Gas and air mix in this upright tube of a bench burner, which also carries the burner's head. Heights are from the tube's lower end.

- Foot: screws M12.5 x 0.75 into a socket 7 mm deep and stands on its floor.
- Inside: a gas jet, 8.1 mm across corners, whose orifice is 13 mm up. Room air must enter from that level, through at least 1.5 times the tube's bore area.
- Outside: a ring of 12.7 mm bore turns on it, from 7 to 33 mm up. Its three slots, 3.6 x 15.5 mm, are 90 degrees apart and centred at 20.5 mm; in the fourth place is its open seam, mostly filled by a spring tongue. Turned 45 degrees, it must shut off the air. The tongue's tip rubs at 32 mm.
- Head: a 12 mm JS7 bore from 100.5 to 108 mm, flared to 12.7 mm at its mouth and ending at a ledge of 9.5 mm bore, to be held permanently. It may reach 200 C.
- Load: 50 N sideways, 118 mm up.
- Yearly need: 20,000.

The 50 N load makes this a bending problem, worst where the air enters. Drawn 6061-T6 tube, 12.5 mm outside and 9.5 mm inside, needs no turning along most of its length and leaves 1 mm of wall under the fine thread.

Four ports of 3.6 x 15.5 mm match the ring's three slots and its seam, and start just below the orifice. Together they open 212 mm2. The tongue covers most of the port behind the seam, but the other three alone give 159 mm2, 2.2 times the bore's 71. Four lands remain between the four ports: 50 N x 103 mm on about 74 mm3 gives 70 MPa, against a yield near 275. Round ends avoid sharp corners, and opposite ports are milled in one pass.

The top 7.5 mm is turned to 12.03 mm, js7, for a press fit 0.012 to 0.048 mm tight. A lead-in, 0.2 mm deep and 0.6 long, starts it straight. The tube's end stops on the ledge, and the equal bores leave no step in the stream. The foot has a 0.5 mm chamfer to start the thread.

CAD program (CadQuery, mm):

```python
"""Mixing tube."""

import cadquery as cq

HEIGHT = 159
BOSS_Z = 39.5
TUBE_D = 12.5
SEAT_DEPTH = 7
SEAT_Z = BOSS_Z - SEAT_DEPTH
HEAD_L = 26
FIT_D = 12
FIT_L = 7.5
PRESS = 0.03
HEAD_Z = HEIGHT - HEAD_L
LEAD = 0.2
LEAD_L = 0.6
TUBE_BORE = 9.5
TUBE_L = HEAD_Z + FIT_L - SEAT_Z
THREAD_LEAD = 0.5
PORTS = 4
PORT_W = 3.6
PORT_L = 15.5
PORT_Z = 53


def ports(height):
    """Slots at the four places about the axis, with their middles at that height."""
    slot = cq.Workplane("YZ").center(0, height).slot2D(PORT_L, PORT_W, 90).extrude(TUBE_D / 2).val()
    return (
        cq.Workplane("XY")
        .polarArray(TUBE_D / 4, 0, 360, PORTS)
        .eachpoint(lambda loc: slot.moved(loc))
    )


outer, bore, seat, shoulder = TUBE_D / 2, TUBE_BORE / 2, (FIT_D + PRESS) / 2, TUBE_L - FIT_L
tube = (
    cq.Workplane("XZ")
    .polyline([
        (bore, 0), (outer - THREAD_LEAD, 0), (outer, THREAD_LEAD), (outer, shoulder),
        (seat, shoulder), (seat, TUBE_L - LEAD_L), (seat - LEAD, TUBE_L), (bore, TUBE_L),
    ])
    .close()
    .revolve(360, (0, 0, 0), (0, 1, 0))
    .cut(ports(PORT_Z - SEAT_Z))
)

result = tube
```
